- Purpose: bridges the turning gap between a robot joint's housing and its output flange. It must move aside so that a spanner can reach the flange's screws, without anything being taken apart.
- Datum: the housing's end face; depths count into the housing.
- The flange's flat face is 8 mm in front of the datum.
- The housing's mouth is 147.8 mm across and 9 mm deep. A gear 142 mm across begins 5.5 mm inside it.
- The screws' heads reach to radius 70.8 in the gap.
- A stretched rubber ring, 146.4 mm inside when free and 6.3 mm wide, will sit round this part.
- Motion: 120°/s, dry, for years, in dust and splashes.
- Quantity: 6,000 a year.

The ring rubs dry on its neighbours, so it is PTFE, turned and parted off tube. The sliding speed is only 0.074 m × 2.09 rad/s = 0.15 m/s.

It is 9 mm long. In use it spans the 8 mm gap and still laps about 1 mm into the housing. Pushed back, it disappears into the 9 mm mouth and leaves the whole gap to the spanner.

The outside is 147.4 mm, which gives 0.2 mm of play a side in the mouth and stretches the rubber ring enough to grip. The wall is 1.5 mm, so the inside is 144.4 mm. That clears the gear by 1.2 mm a side when the ring is pushed back, and the screws' heads by 1.4 mm.

CAD program (build123d, mm):

```python
"""Large slide ring. It slides right back into the housing's mouth to let the spanner at the flange screws.
z = 0 is its end at the flange, in use about 8 in front of the housing's end face; +z points into the housing."""

import math
from build123d import *

PITCH = {2: 0.4, 2.5: 0.45, 3: 0.5, 4: 0.7, 5: 0.8, 6: 1.0, 8: 1.25}
CAP_HEAD = {2: (3.8, 1.5), 2.5: (4.5, 2), 3: (5.5, 2.5), 4: (7, 3), 5: (8.5, 4), 6: (10, 5), 8: (13, 6)}  # ISO 4762: head, key
HEX_HEAD = {3: (5.5, 2, 6, 0.5), 4: (7, 2.8, 8, 0.8), 6: (10, 4, 11, 1.6)}  # ISO 10644: flats, height, washer, its thickness
SPIGOT = 6  # depth of every port's recess
FLANGE_BOSS = 6
GEAR_PILOT = 1.5
RUBBER_T = 1.5
SLIDE_T = 1.5  # PTFE rings
SLIDE_LAP = 1
CUP_FLOOR = 4
STATOR_RIM = 2
DECK_BOSS = 8  # bosses on the cup's floor
SEAL_PLATE_T = 3
O_GROOVE_W = 2
ROD_OFFSET = 1
PLATE_Z = 20
PLATE_T = 4
LID_WALL = 2.2
LID_POCKET_DEEP = 6
GASKET_FITTED = 1


def tan(degrees):
    return math.tan(math.radians(degrees))


def polar(r, degrees):
    return r * math.cos(math.radians(degrees)), r * math.sin(math.radians(degrees))


class ArmShaft:
    """What turns with the motor in base, shoulder and elbow; radii"""
    name = "Arm"
    tube, tube_bore, bore, sleeve = 12.4, 11, 13.25, 14
    bearing, journal, bearing_r = "6807", 17.5, 23.5
    cam_seat, rotor_seat, collar, tail = 19, 20, 22, 16
    key, key_deep = 4, 2.5  # DIN 6885
    seal_r = 26
    strip, preload_nest, preload_h = 0.5, 5, 3.2  # wave washers: one's thickness, how many, their working height
    preload_n, preload_give = 330, 2  # with 0.6 lost to tolerances, 231 N are left against the wave generator's 207
    slip_strip, slip_rate = 0.3, 28  # the brake's wave washers, and N a mm of each: 0.1 of wear costs 5% of the torque
    clip_groove, clip_t, clip_slot, clip_lug, clip_back, clip_hole, clip_gap = 15.15, 1.5, 1.6, 5.2, 3.6, 2.5, 4.7  # DIN 471
    shim_r, tab_deep, star_hub, star_tip = 22.5, 1.2, 22.5, 32
    hub_r, disc_r, magnet_r, mount_r = 20, 29, 22, 38
    ring_bearing, ring_journal, ring_bearing_r = "6706", 15, 18.5


class Joint:
    """A joint module. Its origin is where the port's axis meets its own; +z points to the lid and +x to the port."""

    def __init__(j):
        j.port_r = j.r - 0.5
        j.slip = round(j.r / 1500, 2)  # play a side of the big pilots
        j.port_bore = j.spigot_r - 1
        j.port_angles = [half + j.port_step * (k + 1) for half in (0, 180) for k in range(j.port_screws // 2)]
        j.align_angle = 2.5 * j.port_step + j.twist / 2 + 1
        j.port_thread = j.port_length - HEX_HEAD[j.port_m][3] - SPIGOT - j.lip + 2 * PITCH[j.port_m]
        j.ring_r = j.r - 0.3 - RUBBER_T
        j.end = -j.out + j.lip + j.gap
        j.mouth = j.end + j.gap + SLIDE_LAP
        j.gear_face = -j.out + j.lip + j.gear_gap
        j.seat = j.gear_face + j.gear_w
        j.gear_thread = j.gear_length - j.gear_w + 2 * PITCH[j.gear_m]
        j.spline_face = -j.out + j.lip - GEAR_PILOT
        j.flange_face = -j.out - SPIGOT - FLANGE_BOSS
        j.head_bore, j.head_deep = CAP_HEAD[j.gear_m][0] + 0.5, j.gear_m + 0.5
        j.cam_z = j.spline_face + 1
        j.stack_z = j.seat + SEAL_PLATE_T + 1.5 + j.winding
        j.recess_r = j.o_ring / 2 + O_GROOVE_W
        j.cup = j.stack_z + j.stack + j.winding + 1.5
        j.deck = j.cup + CUP_FLOOR + DECK_BOSS
        j.pin_r = j.shaft.star_tip + 2
        j.rod_r = j.pin_r + ROD_OFFSET
        j.lead_r = j.stator_r - STATOR_RIM - j.lead_hole / 2 - 0.5
        j.sensor_r, j.plate_r = j.shaft.disc_r - 2.5, j.shaft.mount_r + 6.5
        j.plate_top = j.deck + PLATE_Z + PLATE_T
        j.posts = [(a, 5 * round((j.top + polar(j.post_r, a)[0] * tan(j.tilt) - LID_POCKET_DEEP - LID_WALL - j.plate_top) / 5)) for a in j.post_angles]
        j.rim_plane = Plane(Location((0, 0, j.rim), (0, -j.slant, 0)))
        j.lid_plane = j.rim_plane.offset(GASKET_FITTED).shift_origin(Axis.Z)
        j.port_plane = Plane(origin=(j.port, 0, 0), x_dir=(0, 0, 1), z_dir=(1, 0, 0))


class Large(Joint):
    """Base and shoulder."""
    name, shaft = "Large", ArmShaft
    r, wall, blend, barrel_r = 75.5, 3, 9, 74.2
    out, port = 89.3, 86.7  # origin to the output's lip, and to the port's rim
    lip, gear_gap = 3, 13.5  # the bright lip, and from there to the gear
    gap = 8  # under the rings: the screw's washer, a standard spanner of 6 and play
    rim, slant, top, tilt, taper, edge = 60, 17, 86, 6, 4, 10  # the lid's rim and top
    post_r, post_angles, post_arm, tie_y = 62, (24, 96, 168, 240, 312), 14, 0
    spigot_r, port_circle, port_screws, port_step, port_m, port_length, keyhole, twist = 72, 65, 10, 30, 6, 20, 12, 9
    gear_size, gear_r, gear_w, spline_r, pitch_r, cam_w, gear_grams = 32, 71, 32, 55, 40.5, 14, 2870
    gear_circle, gear_screws, gear_m, gear_length, out_circle, out_length, o_ring = 66, 12, 5, 40, 50, 20, 114
    stator_r, gap_r, stack, winding, motor_nm, motor_grams, lead_hole = 57.5, 43, 25, 6.5, 4.3, 1250, 8
    rib, slip_n, slip_nest = 9, 270, 5
    rated, peak, speed, peak_amps = 216, 330, 120, 23


LARGE = Large()


def broken(corners):
    """A closed outline from (r, z) corners; a third number chamfers that corner."""
    points = []
    for k, (r, z, *size) in enumerate(corners):
        for other in (corners[k - 1], corners[(k + 1) % len(corners)]) if size else ():
            share = size[0] / math.dist((r, z), other[:2])
            points.append((r + (other[0] - r) * share, z + (other[1] - z) * share))
        points += [] if size else [(r, z)]
    return points


def half_section(corners):
    with BuildSketch(Plane.XZ) as section:
        Polygon(*broken(corners), align=None)
    return section.sketch


def ring_section(inner, outer, low, high):
    return [(inner, low), (outer, low), (outer, high), (inner, high)]


j = LARGE
inner = j.ring_r - SLIDE_T
outer = j.ring_r
length = j.gap + SLIDE_LAP

with BuildPart() as sleeve:
    revolve(half_section(ring_section(inner, outer, 0, length)), Axis.Z)

result = sleeve.part
```
